At the tip of a spray lance, water must turn downward before it reaches the nozzle. This part makes the turn.

- Angle between lance and nozzle: 50°.
- From both sides enters a stub with an M8 x 1 thread, 18.5 mm long from its shoulder. The shoulders are 12 mm (lance) and 13 mm (nozzle) across.
- Next to each shoulder the stub carries an O-ring with 1.5 mm cord, made for an 8.7 mm bore, 3.5 mm deep.
- The stubs must not meet inside.
- Pressure: 6 bar, clean water.
- The part is the lance's outermost end but one, so every gram counts.
- It is unscrewed for cleaning, outdoors.
- Quantity: 40 a year.

Two threaded bores that meet at 50° and hold 6 bar call for solid, dense stock. Acetal is light, takes up little water and cuts clean threads. The outside is milled from both sides, and each mouth is then drilled and tapped in a jig.

The body is 13 mm across with 6 mm corners, almost round, and follows a bend of 10.5 mm radius. Each leg is 22 mm from mouth to corner, so the 18.5 mm stubs end 3.5 mm short of it and can't touch. The thread runs 20 mm deep, and a 7 mm core hole goes on to the corner, where the two ways join.

Each mouth has the 8.7 mm seal bore with a 30° lead-in, so the mouth's edge doesn't cut the O-ring. The wall there is 2.15 mm: 0.6 × 4.35 / 2.15 = 1.2 MPa.

CAD program (OpenSCAD, mm):

```openscad
// Nozzle elbow.

$fn = 96;

NOZZLE_THREAD = 8;
SEAL_DEPTH = 3.5;
SEAL_LEAD = 1;
ELBOW_SEAL_BORE = 8.7;
BARREL_STUB = 18.5;
ELBOW_D = 13;
ELBOW_CORNER = 6;
ELBOW_LEG = 22;
ELBOW_BEND = 50;
ELBOW_R = 10.5;
ELBOW_THREAD = BARREL_STUB + 1.5;
eps = 0.01;

// From the corner of the way to the start of its bend
bend_start = ELBOW_R * tan(ELBOW_BEND / 2);

module at_mouths() {
    rotate([180, 0, 0]) children();
    translate([0, 0, ELBOW_LEG])
        rotate([0, -ELBOW_BEND, 0])
            translate([0, 0, ELBOW_LEG]) children();
}

module section() {
    offset(r = ELBOW_CORNER)
        square(ELBOW_D - 2 * ELBOW_CORNER, center = true);
}

module leg() {
    length = ELBOW_LEG - bend_start + eps;
    translate([0, 0, -length])
        linear_extrude(height = length) section();
}

module bend() {
    translate([-ELBOW_R, 0, ELBOW_LEG - bend_start])
        rotate([90, 0, 0])
            rotate_extrude(angle = ELBOW_BEND)
                translate([ELBOW_R, 0]) section();
}

// Seat of the O-ring, M8 x 1 thread, water way
module mouth_hole() {
    seal_r = ELBOW_SEAL_BORE / 2;
    thread_r = NOZZLE_THREAD / 2;
    way_r = thread_r - 0.5;
    rotate_extrude()
        polygon([
            [0, eps],
            [seal_r + (SEAL_LEAD + eps) * tan(30), eps],
            [seal_r, -SEAL_LEAD],
            [seal_r, -SEAL_DEPTH],
            [thread_r, -SEAL_DEPTH],
            [thread_r, -ELBOW_THREAD],
            [way_r, -ELBOW_THREAD],
            [way_r, -ELBOW_LEG],
            [0, -ELBOW_LEG - way_r * tan(31)]
        ]);
}

difference() {
    union() {
        at_mouths() leg();
        bend();
    }
    at_mouths() mouth_hole();
}
```
